At each end of a floor track a shock absorber catches a 3.5 t carriage, and this part holds the absorber. With the floor as z = 0 and the track's centreline as y = 0, two box beams 180 mm wide, centred on y = ±380, end flush from z = 20 to 280; steel bars on top of them offer M16 threads in their ends at z = 305, y = ±345 and ±415. The absorber is 64 mm thick and lies along the track at y = 335, z = 470, with its body reaching 240 mm outward past the beams' ends; its square flange sits on the track side and has four M10 holes 70 mm apart. It pushes outward with 42 kN. An energy chain sweeps past from y = 540. One part must suit both ends, indoors; 400 are needed a year.

The push acts 165 mm above the threads, so the part wants to tip outward about its foot. I let one flat plate span both beams and bear on their ends down to z = 20. The screws then pull 42 × 450 / 285 = 66 kN in all, and the one at y = 345, only 10 mm off the absorber's line, may take nearly all of it. An M16 of class 12.9 has a proof load of 152 kN: it carries that, with room for the plate's bending, which moves the bearing up from the foot and raises the pull.

Bending is worst along the screw line: 42 kN × 165 mm = 6.9 kN m. If 290 mm of width less two holes carries it, 25 mm of plate sees about 260 MPa. S235 would yield, so it is S355.

The plate is laser cut, with no welds, then drilled and tapped. A 65 mm hole passes the absorber's body, and its flange presses on the plate, so the M10 screws only locate it. All holes go through, so the same plate serves both ends. It is 940 mm wide and clears the chain by 70 mm. A window between the beams is cut out.

The model, in build123d:

```python
"""End stop, drawn lying flat: x is the brief's y, y is the height above the floor (the brief's z), and z runs through the plate, along the track."""

import math
from collections import namedtuple
from functools import cache
from build123d import *

PITCH = {3: 0.5, 4: 0.7, 5: 0.8, 6: 1, 8: 1.25, 10: 1.5, 12: 1.75, 14: 2, 16: 2, 20: 2.5, 24: 3}
CLEAR = {3: 3.2, 4: 4.5, 5: 5.5, 6: 6.6, 8: 9, 10: 11, 12: 13.5, 14: 15.5, 16: 17.5, 20: 22, 24: 26}
HEAD = {3: (5.5, 2.5), 4: (7, 3), 5: (8.5, 4), 6: (10, 5), 8: (13, 6), 10: (16, 8), 12: (18, 10), 14: (21, 12), 16: (24, 14), 20: (30, 17)}  # ISO 4762: across, key
RAIL_Y = 380
FOOT_PLATE = (200, 300, 20)
BEAM_W = 180
BEAM_H = 260
SEAT_H = 50
BED_Z = FOOT_PLATE[2] + BEAM_H + SEAT_H
END_T, END_TOP, END_BUFFER = 25, 530, (335, 470)  # thickness, height of the top edge, and the absorber's axis
END_SCREWS = [(side * RAIL_Y + y, BED_Z - SEAT_H / 2) for side in (-1, 1) for y in (-35, 35)]
Absorber = namedtuple("Absorber", "d behind flange flange_t holes collar stroke")
TRACK_BUFFER = Absorber(64, 240, 90, 16, 70, 25, 150)
Z = Vector(0, 0, 1)


def up(z):
    return Pos(0, 0, z)


def spots(frame, points):
    return [frame * Pos(*p) for p in points]


def corners(frame, wide, high):
    return spots(frame, [(x * wide / 2, y * high / 2) for x in (-1, 1) for y in (-1, 1)])


Drilling = namedtuple("Drilling", "at d depth kind thread pitch", defaults=("drill", 0, 0))  # at: the mouth, z out of the metal


def plain(places, d, depth, kind="drill"):
    return [Drilling(at, d, depth, kind) for at in places]


def pilot_drill(d, kind, pitch):
    return round(d - {"tap": pitch, "ream": 0.5 if d > 13 else 0.2}.get(kind, 0), 1)


def clear(places, m, depth, sink=0):
    """Clearance holes, counterbored by sink."""
    return plain(places, CLEAR[m], depth + 2) + (plain(places, math.ceil(HEAD[m][0]) + 2, sink, "flat") if sink else [])


def tapped(places, m, grip, pitch=None):
    """Tapped holes for a screw that goes in by grip."""
    pitch = pitch or PITCH[m]
    return [Drilling(at, m, math.ceil(grip + 2 * pitch) + math.ceil(2.5 * pitch), "tap", math.ceil(grip + 2 * pitch), pitch) for at in places]


def cone_rise(small, large):
    return (large - small) / 2 / math.tan(math.radians(59))


def turned(*profile, fillets=()):
    """A revolve about Z through (diameter, z); fillets: (index, radius)."""
    with BuildPart() as part:
        with BuildSketch(Plane.XZ) as half:
            with BuildLine():
                Polyline(*[(d / 2, z) for d, z in profile], close=True)
            make_face()
            for k, radius in fillets:
                fillet(half.vertices().sort_by_distance((profile[k][0] / 2, profile[k][1], 0))[0], radius)
        revolve(axis=Axis.Z)
    return part.part


def rod(d, z0, z1, bore=0):
    return turned((bore, z0), (d, z0), (d, z1), (bore, z1))


@cache
def drill_body(d, depth, kind, thread, pitch):
    if kind == "flat":
        return rod(d, -depth, 0)
    core = pilot_drill(d, kind, pitch)
    sized = {"ream": [(d, -depth)], "tap": [(d, -thread), (core, -thread)]}.get(kind, [])
    return turned((0, 0), (d, 0), *sized, (core, -depth), (0, -depth - cone_rise(0, core)))


def cut_holes(holes):
    for flat in (True, False):
        if tools := [h.at * drill_body(*h[1:]) for h in holes if (h.kind == "flat") == flat]:
            add(tools, mode=Mode.SUBTRACT)


def outline(points, radius=0, holes=(), sharp=()):
    """A flat outline with round corners (but those in sharp) and holes (x, y, diameter)."""
    with BuildSketch() as flat:
        with BuildLine():
            Polyline(*points, close=True)
        make_face()
        if radius:
            fillet([v for v in flat.vertices() if all(math.dist((v.X, v.Y), points[k]) > 0.01 for k in sharp)], radius)
        for x, y, d in holes:
            with Locations((x, y)):
                Circle(d / 2, mode=Mode.SUBTRACT)
    return flat.sketch


def oblong(x0, x1, y0, y1):
    return [(x0, y0), (x1, y0), (x1, y1), (x0, y1)]


def bend_radius(t):
    return t if t < 3 else 1.5 * t


def bend_centre(t, flap):
    return t + bend_radius(t) if flap.angle > 0 else -bend_radius(t)


def flap_frame(t, flap):
    return flap.at * up(bend_centre(t, flap)) * Rot(0, -flap.angle, 0) * up(-bend_centre(t, flap))


def folded(t, sketch, flaps=()):
    """Sheet of thickness t on z = 0, with its flanges bent up (or down, by a negative angle)."""
    with BuildPart() as sheet:
        extrude(sketch, amount=t, dir=Z)
        for f in flaps:
            edge = Face(Wire.make_polygon([(0, y, z) for y, z in oblong(-f.width / 2, f.width / 2, 0, t)]))
            add(f.at * Solid.revolve(edge, abs(f.angle), Axis((0, 0, bend_centre(t, f)), (0, -f.angle, 0))))
            add(flap_frame(t, f) * folded(t, f.sketch, f.flaps))
    return sheet.part


END_HOLES = tapped(corners(Pos(*END_BUFFER, END_T), TRACK_BUFFER.holes, TRACK_BUFFER.holes), 10, END_T) + clear(spots(up(END_T), END_SCREWS), 16, END_T)


def end_stop_sheet():
    half = [(RAIL_Y + BEAM_W / 2, FOOT_PLATE[2]), (RAIL_Y + BEAM_W / 2, END_TOP - 80), (RAIL_Y + 20, END_TOP)]
    return END_T, outline(half + [(-y, z) for y, z in half[::-1]], 20, [(*END_BUFFER, TRACK_BUFFER.d + 1)]) - outline(oblong(-170, 170, 80, 250), 40)


with BuildPart() as stop:
    add(folded(*end_stop_sheet()))
    cut_holes(END_HOLES)

result = stop.part
```
